We need the upper housing of a small servo, 100,000 a year. It closes the greased gear room, guides the output shaft and carries the servo in its mount. Sizes in mm; z from the servo's underside, y from the output axis.

- Case below: seam z=15.0, 20.0×8.3 about y=5.85. Its locating arcs, R3.23 about y=0 and 11.7, reach z=15.35.
- Mount: face z=15.0, two Ø1.5 screws 24.4 apart about y=5.85.
- Output: journal Ø3.95, side load 29 N; shoulder Ø4.35 and wheel Ø6.04 below z=22.2 and 21.3.
- Output's lug: R3.05, 44° wide, top z=22.2, toward −y at mid travel. Stop it at ±110°, 26 N.
- Pins: Ø0.92 at y=4 to z=22.65; Ø0.77 at y=8 to z=18.45.
- Keep gears down: tops z=21.3 (y=4, Ø3.05; Ø6.04 below z=18.1) and 15.45 (y=8).
- Case screws: Ø1.0 from below, x=±3.05, y=−3.05 and 14.75, tips z=18.4.
- A horn turns above z=23.8.

Bearing, stop, pin seats and screw threads all fall in one piece, so it is moulded, in PA6. That is tough enough for thread-forming screws, and it runs greased against the journal.

A low hood covers most of the gears. Only the output and the tall gear beside it need more height, so an 8.2 mm turret with a 5.4 mm lobe rises to z = 23.2, clear of the horn. Walls are 0.9 mm.

The journal runs in a 4.05 mm bore: 29 N on 3.95 x 0.9 mm is about 8 MPa. A stop 96° wide hangs from the turret's ceiling opposite the lug's middle position; 180 − 48 − 22 gives the 110°.

Two bosses end 0.1 mm above the gears they keep down, and hold the pins' upper ends in blind seats. The short pin's boss is set off away from the wheel that passes it.

The ears are 0.9 mm thick with 1.8 mm holes, and 0.3 mm blends at their roots ease the bending there. The screws form their threads in 0.85 mm pilots.

CAD program (build123d, mm):

```python
"""Top cover."""

from collections import namedtuple
from math import radians, sin
from build123d import *

CASE_L, CASE_W, CASE_H = 20.0, 8.3, 19.3
CORNER_R, EDGE_R = 0.5, 0.25
WALL = 0.9
DRAFT = 0.6
MID_Y = (CASE_L - CASE_W) / 2
UPPER_SEAM = 15.0
ROOM_W, ROOM_L = CASE_W - 2 * WALL, CASE_L - 2 * WALL
LEAD_IN = 0.1
EAR_T, EAR_OUT, EAR_ARC_R, EAR_CORNER_R = 0.9, 3.9, 5.0, 1.5
EAR_HOLE_D, EAR_PITCH, EAR_ROOT_R = 1.8, 24.4, 0.3
TURRET_D, TURRET_TOP, LOBE_D = 8.2, 23.2, 5.4
HOOD_CEILING, TURRET_CEILING = CASE_H - WALL, TURRET_TOP - WALL
BEARING_D, STOP_INNER_R = 4.05, 2.25
PIN_PLAY, PIN_FLOAT = 0.01, 0.1
PIN_BOSS_D, HOOD_BOSS_D, BOSS_NEAR_R = 2.0, 2.6, 0.8
EJECTOR_D, EJECTOR_DEPTH, EJECTOR_PITCH = 1.5, 0.05, (4.8, 22.6)
HOOD_MARK_D, HOOD_MARK_DEPTH, HOOD_MARK_Y = 1.1, 0.1, 10.5
SCREW_INSET = 1.1
SCREW_PILOT_D = 0.85
SCREW_PILOT_TOP = 18.9
SCREW_PITCH = (CASE_W - 2 * SCREW_INSET, CASE_L - 2 * SCREW_INSET)
Stage = namedtuple("Stage", "module pressure_angle teeth shifts tips centre")
STAGES = [
    Stage(0.15, 20, (10, 40), (0.15, -0.15), (1.88, 6.18), 3.75),
    Stage(0.2, 20, (10, 30), (0.15, -0.15), (2.48, 6.26), 4.0),
    Stage(0.25, 20, (8, 24), (0.4, -0.4), (2.66, 6.26), 4.0),
    *[Stage(0.3, 25, (8, 19), (0.1, -0.26), (3.05, 6.04), 4.0)] * 2,
]
LONG_PIN_Y = STAGES[-1].centre
SHORT_PIN_Y = LONG_PIN_Y + STAGES[1].centre
RUNNING_PLAY, END_PLAY = 0.03, 0.1
SHORT_PIN_D, LONG_PIN_BORE, SHAFT_BORE = 0.77, 0.95, 0.95
LONG_PIN_D, POT_SHAFT_D = (bore - RUNNING_PLAY for bore in (LONG_PIN_BORE, SHAFT_BORE))
SHORT_PIN_L, LONG_PIN_L, PIN_Z = 6.0, 10.2, 12.45
FIRST_Z = (13.8, 14.45, 15.45)
FOURTH_Z = (16.55, 18.1, 21.3)
LUG_ANGLE = 44
STOP_ANGLE = 110


def prism(sketch, z0, z1, draft=0, mode=Mode.ADD):
    """Extrudes a sketch from z0 to z1; with draft it narrows on the way."""
    extrude(Plane.XY.offset(z0) * sketch, amount=z1 - z0, taper=draft, mode=mode)


def discs(d, places=((0, 0),)):
    with BuildSketch() as sketch:
        with Locations(*places):
            Circle(d / 2)
    return sketch.sketch


def corners(pitch):
    """Four places, symmetric about the middle of the case."""
    return [(i * pitch[0] / 2, MID_Y + j * pitch[1] / 2) for i in (-1, 1) for j in (-1, 1)]


def case_outline(inset=0):
    with BuildSketch() as sketch:
        with Locations((0, MID_Y)):
            RectangleRounded(CASE_W - 2 * inset, CASE_L - 2 * inset, CORNER_R - inset)
    return sketch.sketch


def room(inset=0):
    """The case's inside, round-ended between the corner screws."""
    with BuildSketch() as sketch:
        with Locations((0, MID_Y)):
            SlotOverall(ROOM_L - 2 * inset, ROOM_W - 2 * inset, rotation=90)
    return sketch.sketch


def keyhole(inset=0):
    """The turret and its lobe over the long pin."""
    with BuildSketch() as sketch:
        Circle(TURRET_D / 2 - inset)
        with Locations((0, LONG_PIN_Y)):
            Circle(LOBE_D / 2 - inset)
    return sketch.sketch


def sector(inner_r, outer_r, angle, middle):
    with BuildSketch() as sketch:
        with BuildLine():
            outer = CenterArc((0, 0), outer_r, middle - angle / 2, angle)
            inner = CenterArc((0, 0), inner_r, middle - angle / 2, angle)
            Line(inner @ 0, outer @ 0)
            Line(inner @ 1, outer @ 1)
        make_face()
    return sketch.sketch


def pin_boss(d, pin_y, away):
    """A boss round a gear pin, set off along y, away from the wheel that passes it."""
    return discs(d, [(0, pin_y + away * (d / 2 - BOSS_NEAR_R))])


def mouths(d, places, z, way, size=LEAD_IN):
    """Lead-in chamfers of holes that start at z and run up (way 1) or down (-1)."""
    with Locations(*[Location((x, y, z), (90 - 90 * way, 0, 0)) for x, y in places]):
        Cone(d / 2 + size, d / 2 - size, 2 * size, align=(Align.CENTER, Align.CENTER, Align.MIN), mode=Mode.SUBTRACT)


def pin_seat(pin_d, pin_y, mouth, floor):
    prism(discs(pin_d + PIN_PLAY, [(0, pin_y)]), mouth, floor, mode=Mode.SUBTRACT)
    mouths(pin_d + PIN_PLAY, [(0, pin_y)], mouth, 1 if floor > mouth else -1)


long_boss_z, short_boss_z = FOURTH_Z[2] + END_PLAY, FIRST_Z[2] + END_PLAY
with BuildPart() as cover:
    # Ears, hood and turret
    with BuildSketch(Plane.XY.offset(UPPER_SEAM)) as ears:
        with Locations((0, MID_Y)):
            SlotOverall(CASE_L + 2 * EAR_OUT, 2 * EAR_ARC_R, rotation=90)
            Rectangle(CASE_W, 2 * CASE_L, mode=Mode.INTERSECT)
        fillet([v for v in ears.vertices() if abs(v.X) > CASE_W / 4], EAR_CORNER_R)
        with Locations((0, MID_Y - EAR_PITCH / 2), (0, MID_Y + EAR_PITCH / 2)):
            Circle(EAR_HOLE_D / 2, mode=Mode.SUBTRACT)
    extrude(amount=EAR_T)
    prism(case_outline(), UPPER_SEAM + EAR_T, CASE_H, DRAFT)
    fillet(cover.edges().group_by(Axis.Z)[-1], EDGE_R)
    prism(keyhole(), HOOD_CEILING, TURRET_TOP, DRAFT)
    fillet(cover.edges().group_by(Axis.Z)[-1], EDGE_R)
    # Blends at the ears' roots
    span = CASE_L + 2 * EAR_ROOT_R * (1 - 2 * sin(radians(DRAFT)))
    with BuildSketch(Plane.YZ):
        with Locations((MID_Y, UPPER_SEAM + EAR_T)):
            Rectangle(span, EAR_ROOT_R, align=(Align.CENTER, Align.MIN))
        with Locations((MID_Y, UPPER_SEAM + EAR_T + EAR_ROOT_R)):
            with GridLocations(span, 0, 2, 1):
                Circle(EAR_ROOT_R, mode=Mode.SUBTRACT)
    extrude(amount=CASE_W / 2 - CORNER_R - LEAD_IN, both=True)
    prism(room(), UPPER_SEAM, HOOD_CEILING, DRAFT, Mode.SUBTRACT)
    prism(keyhole(WALL), HOOD_CEILING, TURRET_CEILING, DRAFT, Mode.SUBTRACT)
    # The stop for the output gear's lug
    prism(sector(STOP_INNER_R, TURRET_D / 2 - WALL / 2, 360 - 2 * STOP_ANGLE - LUG_ANGLE, 90), TURRET_CEILING, long_boss_z)
    # Bosses that locate the pins and keep the gears down
    prism(discs(PIN_BOSS_D, [(0, LONG_PIN_Y)]), TURRET_CEILING, long_boss_z)
    prism(pin_boss(HOOD_BOSS_D, SHORT_PIN_Y, 1), HOOD_CEILING, short_boss_z, DRAFT)
    pin_seat(LONG_PIN_D, LONG_PIN_Y, long_boss_z, PIN_Z + LONG_PIN_L + PIN_FLOAT)
    pin_seat(SHORT_PIN_D, SHORT_PIN_Y, short_boss_z, PIN_Z + SHORT_PIN_L + PIN_FLOAT)
    # The output's bearing and the case screws' pilots
    prism(discs(BEARING_D), TURRET_CEILING, TURRET_TOP, mode=Mode.SUBTRACT)
    mouths(BEARING_D, [(0, 0)], TURRET_CEILING, 1, LEAD_IN / 2)
    prism(discs(SCREW_PILOT_D, corners(SCREW_PITCH)), UPPER_SEAM, SCREW_PILOT_TOP, mode=Mode.SUBTRACT)
    mouths(SCREW_PILOT_D, corners(SCREW_PITCH), UPPER_SEAM, 1)
    # The mould's marks under the ears and on the hood
    prism(discs(EJECTOR_D, corners(EJECTOR_PITCH)), UPPER_SEAM, UPPER_SEAM + EJECTOR_DEPTH, mode=Mode.SUBTRACT)
    prism(discs(HOOD_MARK_D, [(0, HOOD_MARK_Y)]), CASE_H, CASE_H - HOOD_MARK_DEPTH, mode=Mode.SUBTRACT)

result = cover.part
```
